A latch in a spring mechanism is thrown out at every closing and snaps back. It needs a fixed stop, and its return spring needs an anchor at the same place.

The stop stands behind a 6 mm front plate, on a 5.5 mm hole, held by an M5 × 16 screw with a 1 mm washer from the front. Distances run back from the plate's rear face. The latch is 8 mm thick, from 31 to 39 mm, and its edge comes to rest 3 mm from the hole's axis. That position is set at assembly by shifting the stop within the hole's play. The spring's loop, of 1.1 mm wire and 4.8 mm inside, hangs at 43 mm and pulls with up to 52 N.

The latch strikes with about 0.7 kN, an estimate still to be tested. A motor's opening in the plate begins 7.9 mm from the axis. Indoors, 2,000 operations, 2,000 stops a year.

The blow lands 35 mm from the plate, so it tries to tip the post: 0.7 kN × 35 mm = 24.5 N m. The foot is therefore 15 mm wide. With 7 mm from axis to edge, the screw must clamp with 3.5 kN, while an M5 of class 8.8 gives about 6 kN. A plain 10 mm foot would ask 5.4 kN. At 15 mm the foot also stays on the plate when the post is shifted 0.25 mm toward the motor's opening. It has no spigot, because that would prevent the shifting.

The shank is 10 mm. At its root, hollowed by the thread, it sees 700 × 30 / 92 = 228 MPa, again and again, which is why I chose 42CrMo4.

The tip is 6 mm, so the latch rests 3 mm from the axis. Beyond it a 4 mm neck passes through the spring's loop, and a round groove keeps the loop in place. All steps are turned from the bar in line; the foot is then tapped M5.

CAD program (build123d, mm):

```python
"""Stop post. The closing latch falls back on it; the neck beyond takes the latch's spring.
z = 0 is the plate's front face; the foot stands on the rear face at z = -6, and the post runs back toward -z."""

import math
from build123d import *

G14, G14_PITCH = 13.16, 1.337  # pipe thread G1/4
PLATE = 6
CLOSE_LATCH_H = -45
LEVER_T = 8
NECK_PIN = 4
LOOP_PLAY = 0.5
LATCH_SPRING = dict(wire=1.1, outer=7, active_coils=15, free_length=30, groove=2.8)  # 4.8 N/mm, 27 to 52 N
STOP_POST_D, STOP_TIP = 10, 6  # the closing latch's stop is shifted in its screw's hole until there is 0.2 between the latch's tail and the shaft that releases it
STOP_FOOT_D = 15
LATCH_FEET_H = -11
CLOSE_RETURN_H = CLOSE_LATCH_H - 4
THREADS = {3: (0.5, 2.5), 4: (0.7, 3.3), 5: (0.8, 4.2), 6: (1, 5), 8: (1.25, 6.8), 10: (1, 9), G14: (G14_PITCH, 11.8), 20: (1, 19)}  # pitch, tap drill
DRILL_POINT = 140
CUT = Mode.SUBTRACT


def profile(*points):
    """Half section (radius, z) to revolve."""
    with BuildSketch(Plane.XZ) as half:
        with BuildLine():
            Polyline(*points, close=True)
        make_face()
    return half.sketch


def stepped(start, *steps, bore=0, edge=0.5):
    """Half section of a turned piece: from z = start, (diameter, to z) for each step; both ends chamfered."""
    rise = math.copysign(edge, steps[-1][1] - start)
    points, z = [], start
    for d, end in steps:
        points += [(d / 2, z), (d / 2, end)]
        z = end
    if edge:
        points = [(points[0][0] - edge, start), (points[0][0], start + rise), *points[1:-1], (points[-1][0], z - rise), (points[-1][0] - edge, z)]
    return profile((bore / 2, start), *points, (bore / 2, z))


def tapped(d, face, depth, *places):
    """Blind thread from the face at that height, downward if depth is negative. The tap drill runs on for three pitches."""
    (pitch, core), up = THREADS[d], math.copysign(1, depth)
    floor = abs(depth) + 3 * pitch
    tip = floor + core / 2 / math.tan(math.radians(DRILL_POINT / 2))
    half = profile(*[(r, face + up * z) for r, z in ((0, 0), (d / 2 + 0.3, 0), (d / 2, 0.3), (d / 2, abs(depth)), (core / 2, abs(depth)), (core / 2, floor), (0, tip))])
    hole = revolve(half, Axis.Z, mode=Mode.PRIVATE)
    with Locations(*places or [(0, 0)]):
        add(hole, mode=CUT)


def loop_groove(spring, middle):
    """Groove with a round floor, for the loop of a tension spring."""
    width = spring["wire"] + LOOP_PLAY
    with BuildSketch(Plane.XZ) as section:
        with Locations((spring["groove"] / 2 + width, middle)):
            SlotOverall(2 * width, width)
    revolve(section.sketch, Axis.Z, mode=CUT)


with BuildPart() as post:
    revolve(stepped(-PLATE, (STOP_FOOT_D, LATCH_FEET_H), (STOP_POST_D, CLOSE_LATCH_H + LEVER_T + 1), (STOP_TIP, CLOSE_LATCH_H - 0.3), (NECK_PIN, CLOSE_RETURN_H - 2.5)), Axis.Z)
    loop_groove(LATCH_SPRING, CLOSE_RETURN_H)
    tapped(5, -PLATE, -11)

result = post.part
```
